On an orchard sprayer each lance is aimed by hand, then locked. This fitting holds the lance, lets it turn about a vertical axis and feeds it. Datum: underside of the bracket pad (mm).

- Bracket pad: 6 thick, 8.2 hole, with a 4 mm high M8 x 1 nut on top.
- Hose, 6 outside and 4 inside, pushes on from above.
- Lance below: 10 mm tube with M10 x 1 outside, 8 of it screwed in and sealed.
- 0.45 L/min at 3 bar.
- A branch may pull sideways with 20 N, 125 below the pad.
- Wetted by crop chemicals and hosed down every day.
- 80,000 a year.

Hose tail, stud and socket lie on one axis, so a single turned piece does the job with no joint to leak. Stainless 303 stands the chemicals and machines quickly, which counts at 80,000 a year.

The M8 x 1 stud is 11 mm long: 6 for the pad, 4 for the nut, 1 over. With the nut slack the fitting turns in its hole; tightened, the 14 mm shoulder grips the pad.

The waterway is 3 mm. At 0.45 L/min the liquid moves at about 1 m/s, and the stud keeps enough wall: 20 N × 125 mm on 29.3 mm³ at the thread's root is 85 MPa.

Above, the tail has a 5.6 mm barb for the 4 mm hose. Below, the body is 42 mm long, with 12 mm of M10 x 1 thread. The 9 mm tapping drill runs on to 36 mm deep, which takes out about 11 g.

CAD program (build123d, mm):

```python
"""Swivel. Hose tail, M8 x 1 stud and M10 x 1 socket: the lance is aimed, then the nut is tightened."""

import math
from build123d import *

SWIVEL_D, SWIVEL_LONG, SWIVEL_STUD, SWIVEL_BARB = 14, 42, 11, 21
LANCE_D = 10


def outline(corners, z=0.0, inset=0.0):
    """A face from anticlockwise corners (x, y, radius), drawn in by inset: one figure, or one for the side after each corner."""
    count = len(corners)
    insets = inset if isinstance(inset, list) else [inset] * count
    ways = [(Vector(b[:2]) - Vector(a[:2])).normalized() for a, b in zip(corners, corners[1:] + corners[:1])]
    turns = []
    for k, (x, y, radius) in enumerate(corners):
        a, b = ways[k - 1], ways[k]
        sine = a.cross(b).Z
        tip = Vector(x, y, z) + (b * insets[k - 1] - a * insets[k]) / sine
        half = abs(math.atan2(sine, a.dot(b))) / 2
        radius = radius and max(radius - math.copysign(1, sine) * min(insets[k - 1], insets[k]), 0.4)
        reach = radius * math.tan(half)
        turns.append((tip - a * reach, tip + (b - a).normalized() * (radius / math.cos(half) - radius), tip + b * reach) if radius else (tip,))
    edges = []
    for turn, following in zip(turns, turns[1:] + turns[:1]):
        if len(turn) == 3:
            edges.append(Edge.make_three_point_arc(*turn))
        edges.append(Edge.make_line(turn[-1], following[0]))
    return Face(Wire(edges))


def profile(points):
    """A half section to revolve about z, from (radius, z) or (radius, z, corner radius)."""
    return Plane.XZ * outline([(*p, 0)[:3] for p in points])


SWIVEL_OUTLINE = [(2, SWIVEL_BARB), (2.8, SWIVEL_BARB - 3), (2.5, SWIVEL_BARB - 4), (2.5, SWIVEL_STUD), (3.3, SWIVEL_STUD), (4, SWIVEL_STUD - 0.7), (4, 0), (SWIVEL_D / 2 - 0.5, 0), (SWIVEL_D / 2, -0.5), (SWIVEL_D / 2, -SWIVEL_LONG)]
SWIVEL_WAY, SWIVEL_TAP, SWIVEL_ROOM = 3, 12, 36

room = SWIVEL_ROOM - SWIVEL_LONG
with BuildPart() as swivel:
    revolve(profile([*reversed(SWIVEL_OUTLINE), (SWIVEL_WAY / 2, SWIVEL_BARB), (SWIVEL_WAY / 2, room + 1.8), (4.5, room), (4.5, SWIVEL_TAP - SWIVEL_LONG),
                     (LANCE_D / 2, SWIVEL_TAP - SWIVEL_LONG), (LANCE_D / 2, -SWIVEL_LONG)]), Axis.Z)

result = swivel.part
```
